This leg stands under a drone's 4 mm bottom plate at an arm root and must take a hard landing of the 2.1 kg craft on one leg, about 60 N from below or from the side. From a datum on the plate's lower face, with x away from the motor and y toward the craft's nearer end but turned inward, by 34° on the front leg and 38.5° on the rear one, M3 screws come down through the plate at (-6.5, 6), (11, 6) and (11, -6) mm; a washer 8.5 mm across and 2.2 high sits at (-1.5, 0), and screw heads 5.7 mm across and 1.7 high at (0, ±8). Rotor shafts hang 29.5 mm below the plate and need 45 mm of air above the ground, while front and rear leg roots are only 100 mm apart, so the feet should spread along y. It lands on damp grass; 400 are needed a year.

The shafts and their ground clearance ask for at least 74.5 mm, and I make the leg 83 mm long. It leans so that the foot stands 24 mm out along y, which lengthens the stance from 100 to 147 mm. As y also points inward, the feet stand closer together from side to side than the roots, by 15 mm in front and 19 mm behind. That leaves 77 and 69 mm, so the craft tips most easily sideways.

A hollow, leaning shape that changes section all the way up suits powder printing in PA12, with no tool for each hand. The section grows from 14 x 21 mm at mid-height to 28 x 28 at the plate, with 2.2 mm walls. A side knock of 60 N at the foot bends the mid-height section to about 6 MPa, far below what PA12 bears.

The top is solid around three 9 mm deep holes for M3 threaded inserts. Pockets 2.6 mm deep clear the washer and screw heads, so the leg sits flat on the plate and comes off without disturbing them. A 4 mm hole at each end lets out the powder, and later any water.

CAD program (CadQuery, mm):

```python
"""Leg A."""

import cadquery as cq

LEG_H = 83
STANDOFF_D, STANDOFF_PITCH = 6, 16
WASHER_D = 8.5
WASHER_H = 2.2
TRUSS_L = 142
ROOT_TAB = (137.5, 143.5, 2.8)
LEG = [(0, -7, 24, 10, 16, 4), (3, -7, 23, 13, 20, 5.5), (40, -4, 13, 14, 21, 6), (60, -2, 7, 18, 24, 7), (73, 2.5, 1, 27, 28, 7), (LEG_H, 3, 0, 28, 28, 7)]
LEG_WALL, LEG_ROOM, LEG_VENT, HEAD_ROOM = 2.2, (8, 71), 4, 0.4
LEG_SCREWS, LEG_INSERT_L = [(-6.5, 6), (11, 6), (11, -6)], 8  # screws of its own, so that a torn leg leaves the arm clamped
INSERT_D = 4
INSERT_ROOM = 1


def leg_row(height):
    low, high = next(pair for pair in zip(LEG, LEG[1:]) if pair[1][0] >= height)
    return [a + (b - a) * (height - low[0]) / (high[0] - low[0]) for a, b in zip(low, high)]


def leg_body(rows, wall):
    sections = [
        cq.Sketch()
        .rect(thickness - 2 * wall, width - 2 * wall)
        .vertices()
        .fillet(radius - wall)
        .moved(cq.Location(cq.Vector(along, across, height)))
        for height, along, across, thickness, width, radius in rows
    ]
    return cq.Workplane("XY").placeSketch(*sections).loft(ruled=True)


def make_leg_a():
    """Front left and rear right. z = 0 is the ground; the brief's datum, the plate's lower face, lies at z = LEG_H."""
    skin, room = leg_body(LEG, 0), leg_body([leg_row(LEG_ROOM[0]), *LEG[2:4], leg_row(LEG_ROOM[1])], LEG_WALL)
    _, drain_x, drain_y, *_ = leg_row(LEG_ROOM[0])
    return (
        skin.cut(room)
        .copyWorkplane(cq.Workplane("XY", origin=(0, 0, LEG_H)))
        # room for the heads of the frame's screws
        .pushPoints([(sum(ROOT_TAB[:2]) / 2 - TRUSS_L, 0)])
        .circle(WASHER_D / 2 + HEAD_ROOM)
        .cutBlind(-WASHER_H - HEAD_ROOM)
        .pushPoints([(0, 0)])
        .slot2D(STANDOFF_PITCH + STANDOFF_D + HEAD_ROOM, STANDOFF_D + HEAD_ROOM, 90)
        .cutBlind(-WASHER_H - HEAD_ROOM)
        .pushPoints([(0, 0)])
        .circle(LEG_VENT / 2)
        .cutBlind(-(LEG_H - LEG_ROOM[1] + 1))  # lets the powder out
        .pushPoints(LEG_SCREWS)
        .circle(INSERT_D / 2)
        .cutBlind(-(LEG_INSERT_L + INSERT_ROOM))
        .copyWorkplane(cq.Workplane("XY"))
        .pushPoints([(drain_x, drain_y)])
        .circle(LEG_VENT / 2)
        .cutBlind(LEG_ROOM[0] + 1)  # drain
    )


result = make_leg_a()
```
